Two potted motor drivers, each 17 x 40 x 8 mm with two M2 threads 28 mm apart in its base, need a housing under a drone's deck that also sheds their 10 W into the rotors' airflow. Take the middle of the housing's top as datum, with y outboard. The 1.5 mm deck has 3.8 mm holes for M3x8 screws at (±15.5, ±28.5). Four 3.5 mm supply cores and two thin signal pairs arrive from inboard, within 10.5 mm of the centreline and just under the deck. Three 2.6 mm motor wires arrive from each flank at y = 4, about 10 mm down. A body wall stands at y = -39, 6 mm posts at (±29, 37), and a guard plate 39 mm below the deck. The need is 120 a year.

Heat decides the material. A plastic box would trap the 10 W, so the box itself is the heat sink, milled from 6061-T6 and anodised black. At 42 x 68 x 30 mm it has about 95 cm² outside before its notches, and at 30 W/m²K it runs 35 to 40 K over the air.

The drivers lie side by side on the 2 mm floor, held by M2 screws from below through holes at (±9.5, ±14). The walls are 1.6 mm. Four corner bosses, 8 mm square, take M3 threads 7.5 mm deep, so the box needs no nuts. Pocket corners of 4.1 mm radius suit an 8 mm cutter.

The leads lie in notches open at the top, so the box comes off downwards without threading a wire. The supply notch is 22 mm wide and 11 deep, and each motor notch 16 wide and 17 deep. On square edges a shaking lead could chafe through its insulation and short to the box, so these edges are rounded by 0.5 mm, inside and outside the wall, which leaves 0.6 mm of its thickness flat between them. The notches' lower corners have a radius of 2 mm, so that the rounding runs on through them. Two 10 x 5 mm slots in the outboard wall let air through.

The part in FreeCAD (millimetres):

```python
"""Driver box."""

import FreeCAD as App
import Part
from FreeCAD import Vector

QUARTERS = ((-1, -1), (-1, 1), (1, -1), (1, 1))  # signs of x and y at the four corners
ALONG_X = Vector(1, 0, 0)
ALONG_Y = Vector(0, 1, 0)
UP = Vector(0, 0, 1)
DOWN = Vector(0, 0, -1)
M2_CLEAR = 2.4
WALL = 1.6
BOX_W = 42
BOX_L = 68
BOX_H = 30
BOX_R = 4
BOX_SCREW = (15.5, 28.5)
BOX_VENTS = ((-5, -14), (5, -21))
BOX_VENT = (10, 5)
BOX_FLOOR_T, BOX_BOSS_W, BOX_POCKET_R, BOX_THREAD_L, EDGE_R = 2, 8, 4.1, 7.5, 1.5
BOX_SUPPLY_NOTCH, BOX_MOTOR_NOTCH, BOX_MOTOR_Y = (22, 11), (16, 17), 4  # width and depth
BOX_NOTCH_R, BOX_NOTCH_EDGE_R = 2, 0.5  # a notch's lower corners, and its edges on both faces of the wall
DRIVER_X = 9.5
DRIVER_SCREW_Y = 14


def four_corners(x, y):
    return [(end * x, side * y) for end, side in QUARTERS]


DRIVER_SCREWS = four_corners(DRIVER_X, DRIVER_SCREW_Y)


def pin(start, way, diameter, length):
    """A round boss from a point along a direction."""
    return Part.makeCylinder(diameter / 2, length, start, way)


def tapped_hole(part, start, way, diameter, core, thread_depth, drill_depth):
    """A blind thread, with the tap drill's hole and point under it."""
    part = part.cut(pin(start, way, diameter, thread_depth))
    part = part.cut(pin(start, way, core, drill_depth))
    return part.cut(Part.makeCone(core / 2, 0, 0.3 * core, start + way * drill_depth, way))


def rounded_box(length, width, height, corner, way, radius):
    """A box whose four edges along a direction are rounded."""
    block = Part.makeBox(length, width, height, corner)
    edges = [e for e in block.Edges if abs(e.tangentAt(e.FirstParameter).dot(way)) > 0.99]
    return block.makeFillet(radius, edges)


def box_pocket():
    x, y = BOX_W / 2 - WALL, BOX_L / 2 - WALL
    boss_x, boss_y = x - BOX_BOSS_W, y - BOX_BOSS_W
    outline = [(x, -boss_y), (x, boss_y), (boss_x, boss_y), (boss_x, y),
               (-boss_x, y), (-boss_x, boss_y), (-x, boss_y), (-x, -boss_y),
               (-boss_x, -boss_y), (-boss_x, -y), (boss_x, -y), (boss_x, -boss_y)]
    points = [Vector(px, py, 0) for px, py in outline]
    depth = BOX_H - BOX_FLOOR_T
    pocket = Part.Face(Part.makePolygon(points + points[:1])).extrude(DOWN * depth)

    outer = [e for e in pocket.Edges if e.BoundBox.ZLength > 1
             and (abs(e.CenterOfMass.x) > boss_x + 0.01 or abs(e.CenterOfMass.y) > boss_y + 0.01)]
    pocket = pocket.makeFillet(BOX_POCKET_R, outer)
    inner = [e for e in pocket.Edges if e.BoundBox.ZLength > 1
             and abs(e.CenterOfMass.x) < boss_x + 0.01 and abs(e.CenterOfMass.y) < boss_y + 0.01]
    return pocket.makeFillet(3, inner)


def notch_edges(part, normal, along, middle, width, depth):
    """The edges of a notch on both faces of its wall, which lies across the normal; the notch is open at z = 0."""
    found = []
    for e in part.Edges:
        if isinstance(e.Curve, Part.Line) and abs(e.tangentAt(e.FirstParameter).dot(normal)) > 0.9999:
            continue
        mid = e.CenterOfMass
        if abs(mid.dot(along) - middle) < width / 2 + 0.01 and 0.01 < -mid.z < depth + 0.01:
            found.append(e)
    return found


def vent(x, z):
    """A slot through the wall at +y."""
    y = BOX_L / 2
    r = BOX_VENT[1] / 2
    s = BOX_VENT[0] / 2 - r
    a, b = Vector(x - s, y, z - r), Vector(x + s, y, z - r)
    c, d = Vector(x + s, y, z + r), Vector(x - s, y, z + r)
    wire = Part.Wire([
        Part.LineSegment(a, b).toShape(),
        Part.Arc(b, Vector(x + s + r, y, z), c).toShape(),
        Part.LineSegment(c, d).toShape(),
        Part.Arc(d, Vector(x - s - r, y, z), a).toShape(),
    ])
    return Part.Face(wire).extrude(Vector(0, -2 * WALL, 0))


def make_driver_box():
    """Hangs under the deck, with +y outboard; it is the heat sink of the two drivers that are screwed to its floor."""
    box = rounded_box(BOX_W, BOX_L, BOX_H, Vector(-BOX_W / 2, -BOX_L / 2, -BOX_H), UP, BOX_R)
    box = box.makeFillet(EDGE_R, [e for e in box.Edges if abs(e.CenterOfMass.z + BOX_H) < 0.001])
    box = box.cut(box_pocket())
    for x, y in four_corners(*BOX_SCREW):
        box = tapped_hole(box, Vector(x, y, 0), DOWN, 3, 2.5, BOX_THREAD_L, BOX_THREAD_L + 2)
    for x, y in DRIVER_SCREWS:
        box = box.cut(pin(Vector(x, y, -BOX_H), UP, M2_CLEAR, BOX_FLOOR_T))

    # the leads lie in notches
    width, depth = BOX_SUPPLY_NOTCH
    box = box.cut(rounded_box(width, BOX_L, 2 * depth, Vector(-width / 2, -BOX_L, -depth), ALONG_Y, BOX_NOTCH_R))
    width, depth = BOX_MOTOR_NOTCH
    box = box.cut(rounded_box(2 * BOX_W, width, 2 * depth, Vector(-BOX_W, BOX_MOTOR_Y - width / 2, -depth), ALONG_X, BOX_NOTCH_R))
    edges = notch_edges(box, ALONG_Y, ALONG_X, 0, *BOX_SUPPLY_NOTCH) + notch_edges(box, ALONG_X, ALONG_Y, BOX_MOTOR_Y, *BOX_MOTOR_NOTCH)
    box = box.makeFillet(BOX_NOTCH_EDGE_R, edges)  # spares the leads

    for x, z in BOX_VENTS:
        box = box.cut(vent(x, z))
    return box


result = make_driver_box()
Part.show(result)
```
